When no cable is plugged in, a removable cover must keep fingers out of a battery socket on the rear panel of an indoor UPS battery pack; each pack has two, so 4,000 are needed a year. From the socket's centre on the panel's outer face, the socket is 16 mm wide, 32 mm high and stands 7 mm proud in a 19 x 35 mm window, with contacts at up to 298 V lying 4.5 mm behind its face; M4 threads lie 29 mm above and below, and other screw heads begin 18 mm to one side. Any metal in the cover must be earthed through the panel and stay 5.5 mm from the contacts, and a 12.5 mm ball pressed with 30 N must not get in.

Two limits set the height of this cover. The contacts lie 7 − 4.5 = 2.5 mm outside the panel, so earthed metal must be at least 8 mm out; and an open side must be lower than the 12.5 mm ball. An inside height of 11 mm meets both and leaves 8.5 mm to the contacts. The sides can then stay open, and the cover is a simple hat section.

It is 42 mm long inside and 24 mm wide, so it spans the 19 x 35 mm window and stays 6 mm clear of the screw heads beside it. Two tabs carry 4.5 mm holes 58 mm apart.

With 30 N on the middle of the crown, 1 mm steel sees at most 30 × 42/4 / (24 × 1²/6) = 79 MPa.

A progressive die suits 4,000 a year: the strip carries the part by its crown while tabs and walls are bent. The pieces are tumbled to take off burrs, then powder-coated with the screw seats masked, so that the screws earth the cover. The tabs' corners are rounded to 3 mm for the hand that removes it.

CAD program (build123d, mm):

```python
"""Socket cover."""

from build123d import *

Z = Vector(0, 0, 1)
SIDES = (-1, 1)
STANDING = (Align.CENTER, Align.CENTER, Align.MIN)
SKIN = 1
FRAME = 1.5
CLEAR = {3: 3.4, 4: 4.5, 5: 5.5, 6: 6.6, 8: 9}
CORNER = 3  # radius of blank corners that a hand or a wire meets
CAP_W, CAP_L, CAP_RISE, CAP_TAB, CAP_SCREWS = 24, 42, 11, 14, 58  # the earthed cover keeps 8.5 from the contacts


def folded(plane, path, t, radii=None):
    """The section of a folded sheet. The path follows one face; the metal lies to its left. radii: inside, one a bend."""
    near = [Vector(p) for p in path]
    ways = [(b - a).normalized() for a, b in zip(near, near[1:])]
    pairs = list(zip(ways[:1] + ways, ways + ways[-1:]))
    far = [p + Z.cross(a + b) * (t / (1 + a.dot(b))) for p, (a, b) in zip(near, pairs)]
    with BuildSketch(plane) as section:
        Polygon(*near, *reversed(far), align=None)
        for p, q, (a, b), radius in zip(near[1:-1], far[1:], pairs[1:], radii or [t] * len(near)):
            outside, inside = (p, q) if a.cross(b).Z > 0 else (q, p)
            fillet(section.vertices().sort_by_distance(inside)[0], radius)
            fillet(section.vertices().sort_by_distance(outside)[0], radius + t)
    return section.sketch


def hat(plane, width, rise, foot, t):
    """A hat section whose feet lie on the plane's x axis; width and rise are inside sizes."""
    w = width / 2
    return folded(plane, [(-w - foot, 0), (-w, 0), (-w, rise), (w, rise), (w, 0), (w + foot, 0)], t)


def facing(points, way):
    return Locations(*[Plane(Vector(p), z_dir=way) for p in points])


def pierce(d, points, way, t=FRAME):
    """Round holes from points on one face of the sheet; way leads into the metal."""
    with facing(points, way):
        Cylinder(d / 2, t, align=STANDING, mode=Mode.SUBTRACT)


with BuildPart() as cover:
    extrude(hat(Plane.YZ, CAP_L, CAP_RISE, CAP_TAB, SKIN), CAP_W / 2, both=True)
    fillet(cover.edges().filter_by(Axis.Z).group_by(Axis.Z)[0], CORNER)
    pierce(CLEAR[4], [(0, s * CAP_SCREWS / 2) for s in SIDES], Z, SKIN)

result = cover.part
```
